- Seals the cover of a vacuum robot's dust bin, so that the fan draws only through the inlet and no dust leaks out.
- Datum: middle of the rear edge of the bin's flange, x forward.
- The flange is 78 mm long and 148 mm wide. The bin's opening runs from x = 2.8 to 75.2 and to 70.2 mm on each side, with corners of about 2 mm radius at the rear and 1 mm at the front.
- With the cover clasped, flange and cover lie 1.5 mm apart.
- The cover has a locating lip that enters the opening, 0.8 mm from its walls.
- Suction of up to about 3 kPa. Users open the cover by hand every few days, so the closing force must stay low.
- It stays on the cover. Quantity: 100,000 a year.

Closing force and sealing pull against each other here, since plastic clasps must hold the cover down all round. A soft closed ring of EPDM sponge, 2 mm thick, is squeezed by 25% in the 1.5 mm gap. At that squeeze it gives 10 kPa, more than three times the suction. Over about 1,080 mm² the ring adds only 11 N to the clasps' load.

The ring is 2.5 mm wide. Its inner edge follows the bin's opening, so there is no ledge for dust and the cover's lip passes freely. Its outer edge measures 77.4 by 145.4 mm and stays on the flange all round.

A steel-rule die cuts it from sheet as one piece. A strip would waste less foam but leave a joint, and a joint is where dust would get through. It is glued to the cover, so it lifts away when the bin is emptied.

The model, in build123d:

```python
"""Cover gasket. Soft EPDM sponge, 10 kPa at its squeeze of 25%.

The origin lies 56.8 mm ahead of the brief's datum, level with the free ring's underside; x is forward and z up.
Only BIN_TOP and the z in LEAN_FROM are heights above the floor on which the robot stands.
"""

import math
from build123d import *

DRAFT = 0.55
GASKET_GAP = 2.1
LEAN, LEAN_FROM = 10, (14.2, 30)  # the sloping wall ahead of the bin: degrees from upright, and a point (x, z) on it; the bin's front lies GASKET_GAP behind it
BIN_REAR = -55.4
BIN_Y = 72
BIN_TOP = 76
BIN_WALL = 1.8
LID_GASKET_T = 2


def outline(points):
    """A face inside corners (x, y), or (x, y, radius) where rounded."""
    corners = list(points)
    if sum(a[0] * b[1] - a[1] * b[0] for a, b in zip(corners, corners[1:] + corners[:1])) < 0:
        corners.reverse()
    face = Face(Wire.make_polygon([p[:2] for p in corners]))
    for x, y, *r in corners:
        if r and r[0]:
            face = face.fillet_2d(r[0], [face.vertices().sort_by_distance((x, y, 0))[0]])
    return face


def rect(x0, x1, y0, y1, r=0):
    return outline([(x0, y0, r), (x1, y0, r), (x1, y1, r), (x0, y1, r)])


def one(shape):
    """The single face that a combination of sketches leaves."""
    return max(shape.faces(), key=lambda f: f.area)


def prism(sketch, z0, z1, draft=DRAFT, on=Plane.XY):
    """The sketch at z0 of a plane, drawn to z1, its sides leaning in by the draft."""
    solid = Solid.extrude(one(sketch).moved(Pos(0, 0, z0)), (0, 0, z1 - z0))
    if draft:
        walls = [f for f in solid.faces() if abs(f.normal_at().Z) < 0.5]
        solid = solid.draft(walls, Plane((0, 0, z0), z_dir=(0, 0, z1 - z0)), draft)
    return solid.moved(on.location)


def many(sketches):
    return sketches if isinstance(sketches, list) else [sketches]


def pad(sketches, z0, z1, draft=DRAFT, on=Plane.XY):
    add([prism(s, z0, z1, draft, on) for s in many(sketches)])


def lean_x(z):
    return LEAN_FROM[0] + (z - LEAN_FROM[1]) * math.tan(math.radians(LEAN))


def bin_front(z):
    return lean_x(z) - GASKET_GAP / math.cos(math.radians(LEAN))


def bin_rim(grow):
    return rect(BIN_REAR - 0.4 - min(grow, 1), bin_front(BIN_TOP) + min(grow, 1), -BIN_Y - grow, BIN_Y + grow, 4 + min(grow, 0))


with BuildPart() as p:
    pad(one(bin_rim(0.7) - bin_rim(-BIN_WALL)), 0, LID_GASKET_T, 0)

result = p.part
```
